Design the hand-turned ring that clamps a waste cap's body to a 38-430 bottle while the body stands still; 600 a year. Take the upper face of the body's flange as datum. The flange is 34.8 mm across and 3 mm thick, with a 29.6 mm neck rising through the ring to a 34 mm stop at +13 mm. When tight, the bottle's rim lies at -4.4 mm, its thread starts at -11.9 mm and its shoulder may begin at -28.4 mm. The mating cap thread is 37.6 mm major, 35.2 mm minor, 4.23 mm pitch, one start. The ring must leave the bottle's thread before it reaches the stop. Gloved fingers apply up to 3 N m, which gives about 300 N of clamp. It works at 5 to 40 °C and sees only splashes of water, alcohols and acetonitrile.

Polypropylene takes the splashes. Moulding forms the coarse thread and the grip together, on a core that unscrews.

The skirt reaches 26 mm below the datum, short of the bottle's shoulder. Its lowest 3.5 mm is plain, so the threads part after 10.6 mm of rise; the 2 mm top wall has 11 mm before the stop.

The hole is 30 mm: 0.2 mm a side round the neck, with 1.9 mm of flat bearing on the flange. A 35.2 mm seat, 3 mm high, centres the flange and thickens the corner. At 300 N the top wall bends at about 7 MPa (3 N/mm x 1.65 mm / 0.667 mm²).

Outside, 42.5 mm leaves 2 to 2.5 mm of wall round the thread, and 1.6 mm at its thinnest, where a flute crosses the thread's root. The 60 flutes are 0.45 mm deep and run along the pull. They grip the fingers, and hold the part while the core unscrews. The outside has 0.6° of draft.

CAD program (build123d, mm):

```python
"""Collar, upright, with z = 0 at the skirt's edge; the brief's datum, the flange's upper face, lies at z = 26 when tight."""

from math import radians, tan
from build123d import *

CAP_D = 37.6
CAP_DEPTH = 1.2
COLLAR_D, COLLAR_H, COLLAR_EDGE_R, COLLAR_HOLE = 42.5, 28, 1.5, 30
BAND_H, BAND_STEP = 10.5, 0.2
RIBS, FLUTE_R, FLUTE_DEPTH = 60, 0.65, 0.45
DRAFT, BREAK = 0.6, 0.4
TOP_WALL, SEAT_H, INSIDE_R = 2, 3, 0.7  # the seat stiffens the shoulder under the clamp force
LEAD_IN = 3.5  # plain mouth below the thread
CEILING_Z = COLLAR_H - TOP_WALL
SEAT_D = CAP_D - 2 * CAP_DEPTH  # centres the flange
CAP_THREAD_TOP = CEILING_Z - SEAT_H - CAP_DEPTH


def corners(section, *heights):
    """The outer corners of a half section at these heights."""
    return [section.vertices().filter_by_position(Axis.Y, z - 0.01, z + 0.01).sort_by(Axis.X)[-1] for z in heights]


slope = tan(radians(DRAFT))
band_r = COLLAR_D / 2 - BAND_H * slope
rib_r, rib_h = band_r - BAND_STEP, COLLAR_H - BAND_H
with BuildPart() as collar:
    with BuildSketch(Plane.XZ) as wall:
        Polygon((CAP_D / 2 + BREAK, 0), (COLLAR_D / 2, 0), (band_r, BAND_H), (rib_r, BAND_H), (rib_r - rib_h * slope, COLLAR_H),
                (COLLAR_HOLE / 2, COLLAR_H), (COLLAR_HOLE / 2, CEILING_Z), (SEAT_D / 2, CEILING_Z),
                (SEAT_D / 2, CEILING_Z - SEAT_H), (CAP_D / 2, CAP_THREAD_TOP), (CAP_D / 2, LEAD_IN), align=None)
        fillet(corners(wall, COLLAR_H), COLLAR_EDGE_R)
        fillet(corners(wall, CEILING_Z, CAP_THREAD_TOP), INSIDE_R)
    revolve()
    # Flutes between the grip ribs
    with Locations((0, 0, BAND_H)), PolarLocations(rib_r - FLUTE_DEPTH + FLUTE_R, RIBS):
        Cone(FLUTE_R, FLUTE_R + rib_h * slope, rib_h, align=(Align.CENTER, Align.CENTER, Align.MIN), mode=Mode.SUBTRACT)

result = collar.part
```
